- Two-bladed propeller for a camera drone, turning clockwise from above.
- Thrust 19 N at 6,000 rpm for no more than 0.42 N m; it hovers for minutes at 3,900 rpm.
- The next propeller's axis is 400 mm away, with blades of the same reach.
- It sits on a 22 mm flange, z = 0. From there rises a boss 8 mm round with two flats 6.6 mm apart, 3.8 mm high, then a 5.98 mm pilot up to z = 6.6, then an M5 stud.
- A 16 mm washer and a nut press on it from above.
- It must run true and be balanced.
- Outdoors, 0 to 35 °C, damp air, grass and grit.
- 900 a year.

A twisted, tapering blade at 900 a year justifies a mould. Nylon with 30% glass is stiff enough and tough against grit. The mould parts along the blades' edges, and the hub's sloping flanks draw freely.

The diameter is 356 mm, which leaves 44 mm between neighbouring tips. Chord grows to 43 mm at radius 100 and twist falls from 22° at radius 30 to 8° at the tip. Edges stay 0.6 to 0.9 mm blunt so that they fill.

The root decides the life. Half the thrust acting near radius 125 bends it with 9.5 x 116 = 1,100 N mm. At radius 9 the section is 11 x 5.8 mm, about 30 mm³, so it bears 37 MPa before the pull of rotation. It flares to 6.4 mm inside the 7 mm hub, but leaves it about 6 mm thick. Against an upright hub wall that would make a sharp inner corner on both faces, nearly 0.5 mm deep at the thickest place and deeper toward the edges, where cracks can start. A 0.4 mm fillet in such a step would still raise the stress by some 80%. So the hub's flanks slope 30°, from its 16 mm faces to a blunt rim 26.6 mm across, and the step becomes a bend of about 30° at the thickest place. The bend is sharper only toward the thin edges, where the thrust strains the blade least. The mould rounds it to 0.4 mm all round; that adds about 0.1 mm of plastic at most, and is not drawn.

A socket 4 mm deep takes the flats with 0.15 mm of play and only drives. Centring is left to a 6 mm bore, reamed after moulding. The 7 mm hub stands above the pilot, so the nut clamps it.

The part in build123d (millimetres):

```python
"""Propeller CW. Here z = 0 is the hub's middle, 3.5 above the flange."""

import math
from build123d import *

SEAT_D = 8
SEAT_FLATS = 6.6
SEAT_PLAY = 0.15
PILOT_D = 6
PROP_HUB_D, PROP_HUB_H, PROP_FLANK = 16, 7, 30  # the flanks slope down to the blades; the mould rounds the bend there to 0.4, drawn sharp
PROP_SOCKET_H = 4
BLADE = (  # radius, chord, twist, thickness, height of the trailing edge over the hub's middle
    (5, 10.5, 0, 6.4, -0.4),  # the root flares to nearly the hub's height
    (9, 11, 2, 5.8, -0.6),
    (17, 13.5, 15, 4.6, -1.8),
    (30, 22, 22, 3.2, -2.8),
    (50, 33, 17, 2.8, -2.8),
    (75, 41, 13.5, 2.3, -2.7),
    (100, 43, 11.5, 2, -2.4),
    (125, 40, 10, 1.8, -1.6),
    (148, 33, 9, 1.5, -0.4),
    (164, 25, 8.5, 1.3, 0.8),
    (174, 15, 8, 1.1, 2),
    (178, 6, 8, 1, 2.8),
)
BLADE_LEAD, BLADE_CAMBER = 0.42, 0.035  # shares of the chord: ahead of the blade's axis, arch
NOSE_LAND, TAIL_LAND = 0.9, 0.6  # blunt edges that fill in the mould


def polar(radius, angle, across=0):
    """The plan point at a radius along a bearing, and so far to the left of it."""
    c, s = math.cos(math.radians(angle)), math.sin(math.radians(angle))
    return radius * c - across * s, radius * s + across * c


def blade_section(row, spin):
    """Upper and lower points of one aerofoil, from the trailing to the leading edge, in (y, z)."""
    _, chord, twist, thickness, tail = row
    width, rise = polar(chord, twist)
    upper, lower = [], []
    for u, fullness in ((0, 0), (0.2, 0.45), (0.45, 0.85), (0.7, 1), (0.9, 0.6), (1, 0)):
        land = TAIL_LAND + (NOSE_LAND - TAIL_LAND) * u
        half = (land + (thickness - land) * fullness) / 2
        y, z = spin * width * (u - 1 + BLADE_LEAD), tail + rise * u + 4 * BLADE_CAMBER * chord * u * (1 - u)
        upper.append((y, z + half))
        lower.append((y, z - half))
    return upper, lower


def blade(spin):
    with BuildPart() as part:
        for row in BLADE:
            upper, lower = blade_section(row, spin)
            with BuildSketch(Plane.YZ.offset(row[0])):
                with BuildLine():
                    Spline(*upper)
                    Line(upper[-1], lower[-1])
                    Spline(*reversed(lower))
                    Line(lower[0], upper[0])
                make_face()
        loft()
    return part.part


def propeller_socket():
    """The room for the adapter's driving flats."""
    with BuildPart() as part:
        with BuildSketch(Plane.XY.offset(-PROP_HUB_H / 2)):
            Circle((SEAT_D + SEAT_PLAY) / 2)
            Rectangle(PROP_HUB_D, SEAT_FLATS + SEAT_PLAY, mode=Mode.INTERSECT)
        extrude(amount=PROP_SOCKET_H)
    return part.part


def propeller_moulding(spin):
    r, half, land = PROP_HUB_D / 2, PROP_HUB_H / 2, NOSE_LAND / 2
    rim = r + (half - land) / math.tan(math.radians(PROP_FLANK))
    one_blade, socket = blade(spin), propeller_socket()
    with BuildPart() as part:
        with BuildSketch(Plane.YZ):
            Polygon((0, -half), (r, -half), (rim, -land), (rim, land), (r, half), (0, half), align=None)
        revolve(axis=Axis.Z)
        with PolarLocations(0, 2):
            add(one_blade)
        add(socket, mode=Mode.SUBTRACT)
    return part.part


spin = -1

moulding = propeller_moulding(spin)
with BuildPart() as part:
    add(moulding)
    Hole(PILOT_D / 2)

result = part.part
```
